- Job: spreads the pressure of two screw heads over a carbon propeller's hub, which they clamp on a motor.
- Datum: the hub's top face, on the rotor's axis.
- Hub: 20 mm across, 4 mm thick.
- Screws: two M3 x 12 with button heads 5.7 mm across, at x ±6. They go on through the hub into the motor's 11 mm deep threads.
- The motor's shaft ends 0.5 mm below the datum.
- Load: 25 N of thrust and 0.5 N m, at up to 7,500 rpm, so it must be balanced.
- Outdoors; 200 a year.
- Sheet already in use for the same aircraft: aluminium 6061 in 1.9 mm and 5052 in 0.91 mm, ABS in 2 mm.

Two small heads straight on carbon would dent it, so a disc of metal lies between. The heads reach 6 + 2.85 = 8.9 mm from the axis. A 19 mm disc carries them whole and stays 0.5 mm inside the hub's edge.

The shaft ends below the hub's face, so the disc needs no centre hole. Two 3.2 mm holes are all it has, and their symmetry keeps it balanced.

It is laser-cut from the 1.9 mm 6061 sheet already in use, then tumbled and anodised. At that thickness the screws still have 12 - 4 - 1.9 = 6.1 mm of thread in the motor, about two diameters.

The part in CadQuery (millimetres):

```python
"""Propeller washer."""

import cadquery as cq

PLATE_T = 1.9
PROP_SCREWS = [(-6, 0), (6, 0)]
PROP_WASHER_D = 19
PROP_WASHER_T = PLATE_T

result = (
    cq.Workplane("XY")
    .circle(PROP_WASHER_D / 2)
    .pushPoints(PROP_SCREWS)
    .circle(3.2 / 2)
    .extrude(PROP_WASHER_T)
)
```
